A drone's wing has thin skins, 0.8 mm of ABS, which grow in the sun while carbon strips hold them back. Near the root, between two webs at y 626 (1.5 thick) and y 674 (4 thick), the skins are free over 45 mm and would buckle when warmed by 20 K. Design one more support there, along the span. Inboard it must clear a latch that ends at x 153, outboard a rib whose face is at x 392. The skins' inner faces are 9.1 apart at y 655 and close by 0.21 per millimetre aft. It carries no other load, and its mass counts. Two per aircraft make 300 a year.

A flat strip of skin buckles at a strain of about 3.6 (t/b)². Over 45 mm that is 0.11 %, which ABS reaches after some 14 K. With a web at y 655 the wider bay shrinks to 26 mm and stands 0.33 %, or about 42 K, twice what is asked.

The web only has to keep the skins from moving apart or together, so rigid foam is enough. At 4 mm it stands by itself during bonding and has a wide face for adhesive. It is a straight strip, so it is cut from 4 mm sheet with a knife along a steel rule. It must not go on the laser: many rigid foams are PVC, which gives off hydrogen chloride there, a gas that harms lungs and machine.

It is 235 mm long, from x 156 to 391, which leaves 3 mm to the latch and 1 mm to the rib. Both skins are flat here and the trailing edge is straight, so the height is the same all along, about 8.4 mm. That is set by the narrower rear edge, with 0.12 mm of adhesive at each skin.

CAD program (CadQuery, mm):

```python
"""Inner web F, as it stands in the left wing.

x runs outboard from its inner end (x 156 in the wing), y is the height above the floor on which the drone stands,
and z runs forward from the web's middle (y 655 in the wing).
"""

import math
import cadquery as cq

WING_WALL = 0.8
SEAM = 0.1  # half the bond line between two half shells
BOND = 0.12  # bond line between a frame and its skin
LAND = 0.5  # half the thickness of a trailing edge
WING_TOP = (65, 5.2)  # where the flat rear of the aerofoil starts, in % of the chord
WING_BOTTOM = (42, 3.6)

WING_TE = 700
WING_HEIGHT = 239  # of the chord at the trailing edge
INCIDENCE = 2
FOAM_WEB = 4
INNER_F = (156, 655, 391, 655)  # x, y of both ends in the wing


def panel_seam(y):
    """The height of the seam between the two skins."""
    return WING_HEIGHT + (WING_TE - y) * math.tan(math.radians(INCIDENCE))


def skin_point(half, y, up, inset):
    """The height of the upper (1) or lower (-1) skin at y, on the flat rear of the aerofoil."""
    slope = half[1] / (100 - half[0])
    return panel_seam(y) + up * (LAND + SEAM + slope * (WING_TE - y) - inset * math.hypot(1, slope))


def skin_web(ends, thickness):
    """Stands between the skins, and keeps them from buckling"""
    x0, y0, x1, _ = ends
    sides = (y0 - thickness / 2, y0 + thickness / 2)
    bottom = max(skin_point(WING_BOTTOM, y, -1, WING_WALL + BOND) for y in sides)
    top = min(skin_point(WING_TOP, y, 1, WING_WALL + BOND) for y in sides)
    return (
        cq.Workplane("XY", origin=(0, bottom, 0))
        .rect(x1 - x0, top - bottom, centered=False)
        .extrude(thickness / 2, both=True)
    )


result = skin_web(INNER_F, FOAM_WEB)
```
